We need a part that holds connections in a robot arm shut, five in each of 6,000 arms a year.

Zero is the plane where two toothed rings meet. Behind the teeth each side has a lip 95 mm across. It is 2.2 mm thick at its edge and thickens inward at 30° to a neck 89 mm across. Together the lips must stay closed against 195 N m of bending, when a brake slips, and against teeth with 30° flanks that carry 195 N m at a mean radius of 44.5 mm.

There is room for 6.5 mm on each side of zero, but less at three of the five connections: there a loose plastic ring, which turns against the clamp, stands 5.9 mm from zero on one side and can float to 5.6 mm. A rubber ring, 113 mm inside, will be stretched over the outside and needs a round seat. A technician has to open the connection with a hex key while the arm's wires still run through it.

Bending needs 195 / (0.0445 / 2) = 8.8 kN along the axis, and the teeth push apart with 195 / 0.0445 × tan 30° = 2.5 kN. The clamp must therefore give more than 11.3 kN.

Two half rings with 30° flanks do it, and come off sideways past the wires. Two M5 screws, tightened to 4 kN each, wedge the lips together with about π × 4 / tan 38.5° = 16 kN at a friction of 0.15.

Each half has a screw seat at one end and a thread at the other, so both halves are the same part. A 1.2 mm gap between them leaves room to pull. The groove clears the lips' edge by 0.4 mm, so that only the flanks bear.

The screw heads sit 6 mm from the split. Closer than about 4.9 mm they would hit the lips. Turned 7075-T6 gives strong threads, with 9.4 mm engaged. The body is 11 mm wide.

The model, in OpenSCAD:

```openscad
// Large clamp.

$fn = 96;

LEAD_IN = 0.4;
PITCH = 0.8;      // M5
TAP_DRILL = 4.2;  // M5
RADIUS = 58;
RING_T = 1.2;
LIP_IN = 10.5;
NECK_IN = 13.5;
LIP_T = 2.2;
FLANK = 30;
CLAMP_HALF = 5.5;
CLAMP_GAP = 1.2;
CLAMP_SCREW_IN = 6.5;
CLAMP_SEAT = 6;
CLAMP_HOLE = 5.3;
CLAMP_HEAD_R = 4.4;
CLAMP_SLIT = 6.35;
CLAMP_THREAD = 12.3;

// The room of a blind thread, from z = 0 down, with its drilled run-out.
module tapped_hole(size, depth) {
    translate([0, 0, -depth])
        cylinder(d = size, h = depth);
    translate([0, 0, -depth - 2 * PITCH])
        cylinder(d = TAP_DRILL, h = depth + 2 * PITCH);
}

// The clamp's groove bears on the flanks of both lips.
module clamp_section(radius) {
    inner = radius - NECK_IN + 0.5;
    root = radius - LIP_IN + 0.4;
    outer = radius - RING_T;
    mouth = LIP_T + (radius - LIP_IN - inner) * tan(FLANK);
    floor_z = LIP_T + (radius - LIP_IN - root) * tan(FLANK);
    polygon([
        [inner, -CLAMP_HALF],
        [outer - LEAD_IN, -CLAMP_HALF], [outer, -CLAMP_HALF + LEAD_IN],
        [outer, CLAMP_HALF - LEAD_IN], [outer - LEAD_IN, CLAMP_HALF],
        [inner, CLAMP_HALF],
        [inner, mouth], [root, floor_z], [root, -floor_z], [inner, -mouth]
    ]);
}

// Each half has a counterbored screw at one end and a thread at the other. The screws take 4 N m, which gives 4 kN.
module clamp_half(radius) {
    y = radius - CLAMP_SCREW_IN;
    difference() {
        intersection() {
            rotate_extrude($fn = 360)
                clamp_section(radius);
            translate([CLAMP_GAP / 2, -radius, -radius])
                cube([radius, 2 * radius, 2 * radius]);
        }
        translate([0, y, 0])
            rotate([0, 90, 0])
                cylinder(d = CLAMP_HOLE, h = 2 * CLAMP_SEAT);
        translate([CLAMP_SEAT, y, 0])
            rotate([0, 90, 0])
                cylinder(r = CLAMP_HEAD_R, h = radius);
        translate([CLAMP_SEAT, y, -CLAMP_SLIT / 2])
            cube([radius, CLAMP_SCREW_IN, CLAMP_SLIT]);  // takes off the counterbore's feather edge
        translate([0, -y, 0])
            rotate([0, -90, 0])
                tapped_hole(5, CLAMP_THREAD);
    }
}

clamp_half(RADIUS);
```
